We need a fixed axle for the thumb of a powered hand, 10 a year. The thumb's gear wheel turns on it in two ball bearings. It must be possible to slide wheel and shims off by hand at one end, to reset the gear mesh.

Positions run from the inner face of the first bracket.
- First bracket: 5 mm thick, 3 mm reamed bore.
- Bearings, 4 mm bore: from 0.4 to 4.4 mm, and from 16.6 to 20.6 mm. A 0.4 mm shim lies outside each.
- Second bracket: inner face at 21 mm, also 5 mm thick with a 3 mm bore. Both brackets are then screwed to a deck, and must be free to find their seats.

A 30 N knock at the thumb's tip puts about 135 N on each bearing, in opposite directions. The axle doesn't turn. The bearings have no seals, and the air is dry.

Wheel and shims have to come off by hand, so only one end is tight. The near end is 3.02 mm and is pressed into its bracket. The far end is 2.98 mm and slides, which also lets the second bracket settle on the deck.

Between them the axle is ground to 3.99 mm, a hand fit in the bearings. This length is 20.9 mm, 0.1 mm short of the gap, so the brackets never jam on its shoulders.

The knock gives a couple of 135 N x 16.2 mm = 2.2 Nm. The brackets hold it with about 90 N each. At the 3 mm neck that bends the axle with 90 x 1.85 = 167 Nmm, or 63 MPa.

Strength is therefore no problem, but the surface has to survive repeated sliding. I choose 420 stainless, turned, hardened and ground. A centre hole in the near end serves the turning and grinding.

CAD program (build123d, mm):

```python
"""Thumb axle, along z with its pressed end at the bottom. The first bracket's inner face is at z = -9."""

import math
from build123d import *

PRESS, SNUG = 0.02, 0.02                                        # interference and play between ground or reamed faces
SLIDE = 0.01                                                    # play of a ground journal that slides into its bearings by hand
LEAD_IN = 0.3
END_PLAY = 0.1
PITCH = {1.6: 0.35, 2: 0.4, 2.5: 0.45, 3: 0.5}
FRAME_TAP_L = 6
DRILL_POINT = 0.3                                               # of its diameter
JOINT_BEARING = (4, 11, 4, 11, 0, 6.4)          # 694ZZ, static rating 350 N
AXLE_D, WHEEL_BORE, JOINT_BEARING_W, _, _, _ = JOINT_BEARING
POST_T = 4
NEAR_POST_Y = -11.5
BRACKET_T = 5
BRACKET_YS = (-11.5, 14.5)
AXLE_END_D, AXLE_END_L, CENTRE_D, CENTRE_ANGLE = 3, 3.2, 1.5, 60
AXLE_START = NEAR_POST_Y + POST_T / 2


def broken(points):
    """Corners (a, b) of an outline; a third number chamfers that corner."""
    out = []
    for k, p in enumerate(points):
        if len(p) == 2:
            out.append(p)
            continue
        for q in (points[k - 1], points[(k + 1) % len(points)]):
            share = p[2] / math.dist(p[:2], q[:2])
            out.append((p[0] + (q[0] - p[0]) * share, p[1] + (q[1] - p[1]) * share))
    return out


def half_section(points):
    """The sketch of a turned piece, from corners (diameter, z, chamfer)."""
    with BuildSketch(Plane.XZ) as sketch:
        Polygon(*broken([(p[0] / 2, *p[1:]) for p in points]), align=None)
    return sketch.sketch


def blind_hole(d, depth, pilot, past):
    """A hole along -z whose pilot goes on past it, and ends in the drill's point."""
    return make_turned([(0, 0), (d, 0), (d, -depth), (pilot, -depth), (pilot, -depth - past), (0, -depth - past - DRILL_POINT * pilot)])


def tapped_hole(d, depth, past=None):
    return blind_hole(d, depth, d - PITCH[d], past or 2 * PITCH[d])


def axle_section(steps, end):
    """An axle along z from (diameter, start) of each step."""
    stops = [z for _, z in steps[1:]] + [end]
    corners = [(d, z) for (d, start), stop in zip(steps, stops) for z in (start, stop)]
    return [(0, corners[0][1]), (*corners[0], LEAD_IN), *corners[1:-1], (*corners[-1], LEAD_IN), (0, corners[-1][1])]


THUMB_AXLE_STOP = BRACKET_YS[1] - BRACKET_T / 2
THUMB_AXLE = axle_section([(AXLE_END_D + PRESS, AXLE_START - AXLE_END_L), (AXLE_D - SLIDE, BRACKET_YS[0] + BRACKET_T / 2),
                           (AXLE_END_D - SNUG, THUMB_AXLE_STOP - END_PLAY)], THUMB_AXLE_STOP + AXLE_END_L)
UP = (Align.CENTER, Align.CENTER, Align.MIN)


def make_turned(section):
    with BuildPart() as piece:
        revolve(half_section(section), Axis.Z)
    return piece.part


section = THUMB_AXLE
tap = None

with BuildPart() as axle:
    revolve(half_section(section), Axis.Z)
    with Locations((0, 0, section[0][1])):
        Cone(CENTRE_D / 2, 0, CENTRE_D / 2 / math.tan(math.radians(CENTRE_ANGLE / 2)), align=UP, mode=Mode.SUBTRACT)
    if tap:
        with Locations((0, 0, section[-1][1])):
            add(tapped_hole(tap, FRAME_TAP_L), mode=Mode.SUBTRACT)

result = axle.part
```
